A small lift raises and lowers the acrylic pane of a coffee kiosk's serving hatch. This bracket joins the two.

Datum: the pane's rear face, the carriage's top face and the carriage's middle plane.
- The carriage's arm is 30 mm wide and ends 10.6 mm behind the pane. It has two 4.5 mm holes on its middle plane, 17.1 and 32.1 mm behind the pane; M4 screws come up through them.
- The pane has two 4.5 mm holes, 35 mm either side of the middle plane and 14.2 mm below the carriage's top; M4 screws come from the front.
- The pane's lower edge is 23.2 mm below the carriage's top, and nothing may hang under it.
- Seen from the front, the pane's middle lies 56 mm to the right of the carriage's. The hatch's opening is 220 mm wide and centred on the pane, so a hand caught at its far side loads the pane 166 mm from the middle plane.
- The lift stalls at 70 N. Damp air, no direct water.
- One per kiosk, 60 a year.

Both sets of screws come from the far side, so the bracket itself must hold their threads. I bend an angle from 4.76 mm S235: thick enough for almost seven turns of M4, with no nuts to hold in a narrow bay. Zinc plating suits damp air and keeps the threads usable, which paint would not.

One leg lies on the carriage, 40.6 mm long; the other hangs behind the pane, 28 mm tall over the bend, and ends level with its lower edge. The inner bend radius is 5 mm. Leg and radius together take up 9.8 mm behind the pane, so the end of the carriage clears the bend by 0.8 mm.

The width of 90 mm leaves 10 mm beyond the pane's screws. At stall the load acts about 28 mm in front of the carriage screws: 70 x 28 / (90 x 4.76² / 6) = 6 MPa. It can also act 166 mm to their side. Even if the leg's flat part, 40.6 - 9.8 = 30.8 mm long, took that alone, across both its holes, it would bear 70 x 166 / ((30.8 - 2 x 4) x 4.76² / 6) = 135 MPa, well under the 235 MPa at which S235 yields. The threads set the gauge, not the load.

CAD program (CadQuery, mm):

```python
"""Pane holder.

Drawn at its depth and height in the kiosk, z up and the customer toward -y: the carriage's middle plane is x = 0,
the pane's rear face y = -298.58 and the carriage's top z = 612.2.
"""

import cadquery as cq

SHEET = 1.52
PLATE = 3.04
STRIP = 4.76
FRONT = -321
COUNTER = 950
HATCH = 220
HATCH_TOP = COUNTER - 92
REVEAL = 12.4
BAY_FLOOR = HATCH_TOP - HATCH

LIFT_REACH = 135
LIFT_BEND = 5
BUFFER = 8
CARRIAGE_TOP = -STRIP - BUFFER
LOAD_SCREWS = (-7.5, 7.5)
BAY_DECK = BAY_FLOOR - 10
BAY_UNDER = BAY_DECK - PLATE
POST_FOOT = BAY_UNDER + CARRIAGE_TOP
GUIDE_Y = FRONT + SHEET + REVEAL
PANE, PANE_Y, PANE_Z = (244, 271, 6), GUIDE_Y + 2.5, BAY_UNDER - 36
HATCH_LIFT, PANE_SCREWS, PANE_SCREW_Z = (-56, -139), (-35, 35), PANE_Z + 9

face, top, middle = PANE_Y + PANE[2], POST_FOOT + STRIP, HATCH_LIFT[1] - LIFT_REACH

holder = (
    cq.Workplane("YZ")
    .polyline([
        (middle + 16, top),
        (face, top),
        (face, PANE_Z),
        (face + STRIP, PANE_Z),
        (face + STRIP, top - STRIP),
        (middle + 16, top - STRIP),
    ])
    .close()
    .extrude(45, both=True)
)
holder = holder.edges("<Y and >Z").fillet(LIFT_BEND + STRIP)
holder = holder.edges(cq.selectors.NearestToPointSelector((0, face + STRIP, top - STRIP))).fillet(LIFT_BEND)

holder = (
    holder
    .copyWorkplane(cq.Workplane("XY", origin=(0, middle, top)))
    .pushPoints([(0, y) for y in LOAD_SCREWS])
    .hole(4, STRIP)
    .copyWorkplane(cq.Workplane("XZ", origin=(0, face, PANE_SCREW_Z)))
    .pushPoints([(x, 0) for x in PANE_SCREWS])
    .hole(4, STRIP)
)

result = holder
```
